- Carries the force of a 32 mm air cylinder from piston to tool. Distances run from the rod's tip.
- Tool: M6 stud, 12 mm of thread, on the axis.
- A fitter holds the rod with a 10 mm spanner. With the rod in, only the first 3 mm stand clear of the front cover.
- The rod slides in a 12 mm PTFE-lined bush and a nitrile lip seal, whose wiper begins at 5 mm with the rod in. The seal is fitted over the tip.
- The piston bears at 29 mm. It is 9.5 mm long with an 8 mm hole, sealed on the rod by an O-ring 3.5 to 5.4 mm behind that face.
- A part behind the piston enters the same hole by 1.5 mm. An M5 screw through it clamps the stack to the rod with 4 kN and reaches to 29 mm.
- 563 N push, 484 N pull; 1.04 kN pull at proof. Fixture guides side loads.
- 12,000 pieces yearly.

A lip seal and a lined bush want a hard, smooth surface, so the rod is C45, turned, ground to 11.93 mm and hard chromed 0.02 mm a side.

The flats are 10 mm across and 3 mm long, as much as the spanner can reach. Behind them 30° ramps rise to the full diameter by 4.7 mm. They ease the seal over at assembly and end just before the wiper.

At 29 mm a shoulder takes the piston. The spigot behind it is 7.96 mm across and 7.5 mm long, 0.5 mm short of the part that enters from behind, so the screw clamps the piston and not the spigot's end. Its tapered tip spares the O-ring.

Around the M5 thread the spigot has 30 mm², so clamp force and proof pull together give at most (4000 + 1040)/30 = 168 MPa. The two tapped holes are blind, with 6 mm of steel between them; joined, they could leak air past the screw and out through the tip.

The part in CadQuery (millimetres):

```python
"""Piston rod. Rod with wrench flats and a blind tapped hole in each end; z = 0 is its tip."""

import math
import cadquery as cq

STROKE = 10
EDGE_BREAK = 0.3
CORNER_RADIUS = 0.4  # at the foot of turned shoulders
DRILL_POINT = 118
BUMPER_THICKNESS = 2
BUMPER_SEAT = 1
BUMPER_PROUD = BUMPER_THICKNESS - BUMPER_SEAT
ROD = 12
ROD_PLAY = 0.07  # in the bush, before 0.02 of chrome a side
ROD_REACH = 7
ROD_CHAMFER = 0.5
FLATS_ACROSS = 10
FLATS_LENGTH = 3
FLATS_RAMP = 30  # eases the rod seal over the flats
ROD_THREAD = 6  # M6 for the tool
ROD_THREAD_DEPTH = 12
ROD_DRILL = 5
ROD_DRILL_DEPTH = 15
ROD_MOUTH = 6.6
SCREW_THREAD = 5
SPIGOT = 8
SPIGOT_PLAY = 0.04
SPIGOT_LENGTH = 7.5
SPIGOT_LEAD = (0.4, 1)  # eases it through the O-ring: across, along
SPIGOT_THREAD_DEPTH = 10
SPIGOT_DRILL = 4.2
SPIGOT_DRILL_DEPTH = 12.5
SPIGOT_MOUTH = 5.4
NOSE_DEPTH = 11
PISTON_DEPTH = NOSE_DEPTH + BUMPER_PROUD + STROKE
ROD_SHOULDER = ROD_REACH + PISTON_DEPTH
ROD_LENGTH = ROD_SHOULDER + SPIGOT_LENGTH


def cone_height(diameter, angle):
    """Height of a drill's or countersink's point."""
    return diameter / 2 / math.tan(math.radians(angle / 2))


def tapped_hole(mouth, thread, thread_depth, drill, drill_depth, point=DRILL_POINT):
    """The room of a blind tapped hole: countersink, thread and drill point, from z = 0 along +z."""
    return (
        cq.Workplane("XZ")
        .polyline([(0, 0), (mouth / 2, 0), (thread / 2, (mouth - thread) / 2), (thread / 2, thread_depth), (drill / 2, thread_depth),
                   (drill / 2, drill_depth), (0, drill_depth + cone_height(drill, point))])
        .close()
        .revolve(360, (0, 0, 0), (0, 1, 0))
    )


rod, spigot = ROD - ROD_PLAY, SPIGOT - SPIGOT_PLAY
across, along = SPIGOT_LEAD
ramp = (ROD - FLATS_ACROSS) / 2 / math.tan(math.radians(FLATS_RAMP))
tool_thread = tapped_hole(ROD_MOUTH, ROD_THREAD, ROD_THREAD_DEPTH, ROD_DRILL, ROD_DRILL_DEPTH)
screw_thread = (
    tapped_hole(SPIGOT_MOUTH, SCREW_THREAD, SPIGOT_THREAD_DEPTH, SPIGOT_DRILL, SPIGOT_DRILL_DEPTH)
    .rotate((0, 0, 0), (1, 0, 0), 180)
    .translate((0, 0, ROD_LENGTH))
)

# wrench flats
flat = (
    cq.Workplane("YZ")
    .polyline([(FLATS_ACROSS / 2, 0), (ROD / 2, 0), (ROD / 2, FLATS_LENGTH + ramp), (FLATS_ACROSS / 2, FLATS_LENGTH)])
    .close()
    .extrude(ROD / 2, both=True)
)

piston_rod = (
    cq.Workplane("XZ")
    .moveTo(0, 0)
    .lineTo(rod / 2 - ROD_CHAMFER, 0)
    .lineTo(rod / 2, ROD_CHAMFER)
    .lineTo(rod / 2, ROD_SHOULDER - EDGE_BREAK)
    .lineTo(rod / 2 - EDGE_BREAK, ROD_SHOULDER)
    .lineTo(spigot / 2 + CORNER_RADIUS, ROD_SHOULDER)
    .tangentArcPoint((spigot / 2, ROD_SHOULDER + CORNER_RADIUS), relative=False)
    .lineTo(spigot / 2, ROD_LENGTH - along)
    .lineTo(spigot / 2 - across, ROD_LENGTH)
    .lineTo(0, ROD_LENGTH)
    .close()
    .revolve(360, (0, 0, 0), (0, 1, 0))
    .cut(flat)
    .cut(flat.mirror("XZ"))
    .cut(tool_thread)
    .cut(screw_thread)
)

result = piston_rod
```
